This part carries the electronics, about 2.5 kg, in a robot's torso, and should stiffen the frame. Datum: mid-width, lower side screws; z up.

- Side plates: inner faces at x = ±106, M4 threads 22 mm behind the tray's front face, z = 0 and 100.
- Shoulder drives, 86 mm across, reach in to x = ±104 at z = 218.
- Battery top at z = −46; it slides beneath.
- In front, M3 pairs (x: z): −48: −3, 127; 54: 4, 120. These are computers that shed heat into the tray.
- Behind: 67: −15, 47; −58 and 12: −19, 51; −34 and 36: 174, 230.
- Power board behind: M3 at x = ±91, z = 67 and 145, and at (0, 106).
- Back panel's M4 standoffs: (±36, 156), (±29, −24).
- Cables cross at (±79, 172) in grommets for 14 mm holes.
- 100 a year.

A flat sheet with two bends does both jobs. The web holds the boxes on both faces, and the flanges tie the two side plates together. I take 3 mm 5052-H32, which bends well, laser-cut with an inner bend radius of 3 mm. At 100 a year this needs no tool of its own.

The flanges are 32 mm deep, so the side screws at 22 mm have metal round them. They stop at z = 164, below the shoulder drives. Above that the sheet goes on as a plain head, 188 mm wide, which passes the drives with 10 mm to spare and carries the two small safety units.

The 3 mm web takes six turns of an M3 thread, enough for boxes of under 1 kg, so no nuts are needed behind them. The threads are tapped in a jig. The lower edge lies 10 mm above the battery, which leaves room for a rubber buffer on it.

CAD program (CadQuery, mm):

```python
"""Equipment tray."""

import cadquery as cq

FRAME_X = (106, 116)
TRAY_Z, TRAY_THICK, TRAY_FLANGE, TRAY_SCREWS = (1014, 1214), 3, 32, [(22, 1050), (22, 1150)]
TRAY_HEAD, TRAY_WAYS = (94, 1288, 20), [(-79, 1222), (79, 1222)]
POWER_BOARD_HOLES = [(x, y) for x in (-91, 91) for y in (-39, 39)] + [(0, 0)]
POWER_BOARD_AT = (0, 1156)
UNITS = {"Motion computer": (-1, (-48, 1112), (100, 118, 42)), "Vision computer": (-1, (54, 1112), (88, 104, 38)),
         "Contactor": (1, (67, 1066), (44, 50, 46)), "Converter 24 V": (1, (-58, 1066), (72, 58, 32)), "Converter 12 V": (1, (12, 1066), (64, 58, 24)),
         "Safety relay": (1, (-34, 1252), (64, 44, 26)), "Stop receiver": (1, (36, 1252), (50, 44, 22))}  # side of the tray, place and size
UNIT_EAR = 6
PANEL_POSTS = [(-36, 1206), (36, 1206), (-29, 1026), (29, 1026)]


def unit_screws(name):
    _, (x, z), (_, high, _) = UNITS[name]
    return [(x, z + s * (high / 2 + UNIT_EAR)) for s in (1, -1)]


def tray_threads():
    return [at for name in UNITS for at in unit_screws(name)] + [(POWER_BOARD_AT[0] + x, POWER_BOARD_AT[1] + z) for x, z in POWER_BOARD_HOLES]


def make_equipment_tray():
    """Carries the computers in front and the power parts behind, and braces the frame.
    Drawn at its height in the robot: the brief's datum, the lower side screws, lies at z = 1050. The front face is y = 0, and looks toward -y."""
    half, t = FRAME_X[0], TRAY_THICK
    low, high = TRAY_Z
    head_half, head_top, head_radius = TRAY_HEAD

    channel = (
        cq.Workplane("XY", origin=(0, 0, low))
        .box(2 * half, TRAY_FLANGE, high - low, centered=(True, False, False))
        .edges("|Z and <Y").fillet(2 * t)
    )
    inside = (
        cq.Workplane("XY", origin=(0, t, low))
        .box(2 * (half - t), TRAY_FLANGE, high - low, centered=(True, False, False))
        .edges("|Z and <Y").fillet(t)
    )
    head = (
        cq.Workplane("XY", origin=(0, 0, high))
        .box(2 * head_half, t, head_top - high, centered=(True, False, False))
        .edges("|Y and >Z").fillet(head_radius)
    )

    front = cq.Workplane("XZ")
    side = cq.Workplane("YZ", origin=(half, 0, 0))
    return (
        channel.cut(inside).union(head)
        .copyWorkplane(front).pushPoints(tray_threads()).hole(3, t)
        .copyWorkplane(front).pushPoints(PANEL_POSTS).hole(4, t)
        .copyWorkplane(front).pushPoints(TRAY_WAYS).hole(14, t)
        .copyWorkplane(side).pushPoints(TRAY_SCREWS).hole(5, 2 * half)
    )


result = make_equipment_tray()
```
